The last wheel of a toy's gear train is also half of its overload clutch: when a child holds a leg, it must slip and then pick up again.

Heights are from the face toward the clutch dog.
- Dog: acetal, with a sleeve 5 mm across on which this wheel turns. On its face stand six cones on a 4.3 mm radius, 2.4 mm across at the root, 1 mm at the tip and 0.7 mm high.
- Spring: presses on the opposite face with 5 N; 5.6 mm inside, 6.6 mm outside. It gives way by the cones' height.
- Driving pinion: acetal, 12 teeth, module 0.5, 20°, profile shift +0.4; centre 12 mm away; teeth from -3.6 to 4.2 mm. The ratio is 3:1.
- Slip torque: about 36 mN m.
- Speed 150 rpm, greased. One per toy, 200,000 a year.

Slipping lifts the wheel 0.7 mm along its sleeve, and it must stay in mesh there. A 3 mm face then ends at 3.7 mm, still within the pinion's 4.2.

Three to one gives 36 teeth, with a shift of -0.4 to keep the centre at 12 mm. At the slip torque a tooth carries 36/9 = 4 N, and 4/(3 × 0.5 × 0.35) is about 8 MPa, easy for PA6. That plastic also runs well against the acetal of pinion and dog.

Six conical dimples fit the dog's cones with 0.03 mm to spare. Their 45° flanks set the slip torque: 5 N × 4.3 mm × tan(45° + 14°) is about 36 mN m. The bore is 5.1 mm, loose on the sleeve. The opposite face is plain, so the spring can slide on it as the clutch slips. The wheel is left solid, since the dimples and the spring use both faces.

The part in CadQuery (millimetres):

```python
"""Output gear. Loose on the dog's sleeve: the spring presses its dimples onto the dog's teeth, and it slips when a leg is held."""

import math
import cadquery as cq


def sin(angle):
    return math.sin(math.radians(angle))


def cos(angle):
    return math.cos(math.radians(angle))


def polar(at, reach, angle):
    return at[0] + reach * cos(angle), at[1] + reach * sin(angle)


MODULE, SHIFT, BACKLASH, FACE = 0.5, 0.4, 0.05, 3
TEETH = [(9, 36), (10, 40), (12, 36)]
DOG_TEETH = 6
DOG_TOOTH_R = 4.3
DOG_TOOTH = (1.2, 0.5, 0.7)
CLUTCH_HUB = 5


def gear_outline(teeth):
    """Involute teeth of 20 degrees, the first along x. Pinions are shifted out and wheels in, so the centres stay."""
    shift, addendum = (SHIFT, 0.8) if teeth < 17 else (-SHIFT, 1)
    pitch = MODULE * teeth / 2
    base, root, tip = pitch * cos(20), pitch + MODULE * (shift - 1.25), pitch + MODULE * (shift + addendum)
    involute = lambda r: math.sqrt(max((r / base) ** 2 - 1, 0)) - math.acos(min(base / r, 1))
    half = lambda r: math.degrees((math.pi / 2 + 2 * shift * sin(20) / cos(20) - BACKLASH / MODULE) / teeth + involute(pitch) - involute(r))
    radii = [root + (tip - root) * k / 4 for k in range(5)]
    at = lambda r, side, turn: polar((0, 0), r, 360 * turn / teeth + side * half(r))
    outline = cq.Workplane("XY").moveTo(*at(root, -1, 0))
    for k in range(teeth):
        outline = (
            outline.spline([at(r, -1, k) for r in radii[1:]], includeCurrent=True)
            .threePointArc(at(tip, 0, k), at(tip, 1, k))
            .spline([at(r, 1, k) for r in radii[-2::-1]], includeCurrent=True)
            .threePointArc(at(root, 0, k + 0.5), at(root, -1, k + 1))
        )
    return outline.close()


def dog_teeth(z, grow=0):
    root, tip, high = DOG_TOOTH
    tooth = cq.Solid.makeCone(root + grow, tip + grow, high + grow)
    return (
        cq.Workplane("XY", origin=(0, 0, z))
        .polarArray(DOG_TOOTH_R, 0, 360, DOG_TEETH)
        .eachpoint(lambda loc: tooth.moved(loc))
    )


gear = (
    gear_outline(TEETH[2][1])
    .extrude(FACE)
    .faces(">Z")
    .workplane(origin=(0, 0, 0))
    .hole(CLUTCH_HUB + 0.1)
    .cut(dog_teeth(0, 0.03))
)

result = gear
```
